In the lift of a mobile robot, a ball screw raises a carriage that bears the arm, and this part joins the screw's nut to the carriage. From the screw's axis, with z = 0 on the upper face of the nut's flange: the nut's body is 36 mm across and points up, its flange has six clearance holes for M6 on a 47 mm circle at 45, 90, 135, 225, 270 and 315° from the carriage's direction, and the carriage's flat face stands 61 mm away with clearance holes for M6 at 18 mm to each side and at z = 10 and 30 mm. It moves in a channel whose walls lie 40 mm to each side and 45 mm behind, in a column that also guides the carriage and has 0.5 mm of play each way in its screws' holes at foot and head; the drive can push with 4,200 N if the carriage meets a stop, and 100 are needed a year.

The thrust acts 61 mm from the carriage, so the part must carry bending as well as push. A solid block of 6061, milled in two holdings, keeps the bore square to the flange's seat.

The block is 60 mm wide and 40 mm high and reaches 26 mm behind the axis. In the channel that leaves 10 mm at each side and 19 mm behind. The 36 mm bore guides the nut, and six M6 threads take its flange.

At the carriage end four M6 threads are 14 mm deep. If the block pivots on its edge, the farther pair takes 4,200 × 61 × 30 / (2 × (10² + 30²)) = 3,840 N per screw, well within an 8.8 screw. At the carriage the block sees 4,200 × 61 / (60 × 40² / 6) = 16 MPa.

The carriage's clearance holes let the block settle sideways to the screw's line before its screws are drawn tight. Toward the carriage they give no play: there the column is first shifted, at foot and head, until the carriage just touches the block without pushing the screw aside, and is then screwed tight.

The model, in FreeCAD:

```python
"""Nut bracket."""

import math
import FreeCAD as App
import Part
from FreeCAD import Vector

PITCH = {2: 0.4, 2.5: 0.45, 3: 0.5, 4: 0.7, 5: 0.8, 6: 1, 8: 1.25}
COLUMN_FACE = -119
BLOCK_H = 30
CARRIAGE_X = COLUMN_FACE + BLOCK_H
SCREW_X = -150
NUT_Z, NUT_D, NUT_BRACKET_H = 400, 36, 40
NUT_SCREWS = [(23.5 * math.cos(math.radians(a)), 23.5 * math.sin(math.radians(a))) for a in (45, 90, 135, 225, 270, 315)]  # DIN 69051-5 form B, pattern 1
NUT_BRACKET_SCREWS = [(y, NUT_Z + z) for y in (-18, 18) for z in (10, 30)]
X = Vector(1, 0, 0)
Z = Vector(0, 0, 1)


def tan(degrees):
    return math.tan(math.radians(degrees))


def at_level(spots, z):
    return [Vector(x, y, z) for x, y in spots]


def turned(*corners):
    """Revolves corners (radius, z) about the z axis."""
    points = [Vector(r, 0, z) for r, z in corners]
    face = Part.Face(Part.makePolygon(points + points[:1]))
    return face.revolve(Vector(0, 0, 0), Z, 360)


def tapped(spots, way, m, depth):
    """Blind threads, drilled three pitches deeper."""
    drill = round(m - PITCH[m] + 0.001, 2) / 2
    end = depth + 3 * PITCH[m]
    hole = turned((0, 0), (m / 2, 0), (m / 2, depth), (drill, depth), (drill, end), (0, end + drill / tan(59)))
    turn = App.Rotation(Z, way)
    return [hole.transformed(App.Placement(p, turn).toMatrix()) for p in spots]


def make_nut_bracket():
    """The origin lies on the screw's axis, in the face for the nut's flange."""
    reach = CARRIAGE_X - SCREW_X
    bracket = Part.makeBox(reach + 26, 60, NUT_BRACKET_H, Vector(-26, -30, 0))
    corners = [e for e in bracket.Edges if e.BoundBox.XMax < -25.9 and e.BoundBox.ZLength > 1]
    bracket = bracket.makeFillet(6, corners)
    bracket = bracket.cut(turned((0, 0), (NUT_D / 2 + 0.5, 0), (NUT_D / 2, 0.5), (NUT_D / 2, NUT_BRACKET_H), (0, NUT_BRACKET_H)))
    threads = tapped(at_level(NUT_SCREWS, 0), Z, 6, 14)
    threads += tapped([Vector(reach, y, z - NUT_Z) for y, z in NUT_BRACKET_SCREWS], X * -1, 6, 14)
    for thread in threads:
        bracket = bracket.cut(thread)
    return bracket


result = make_nut_bracket()
Part.show(result)
```
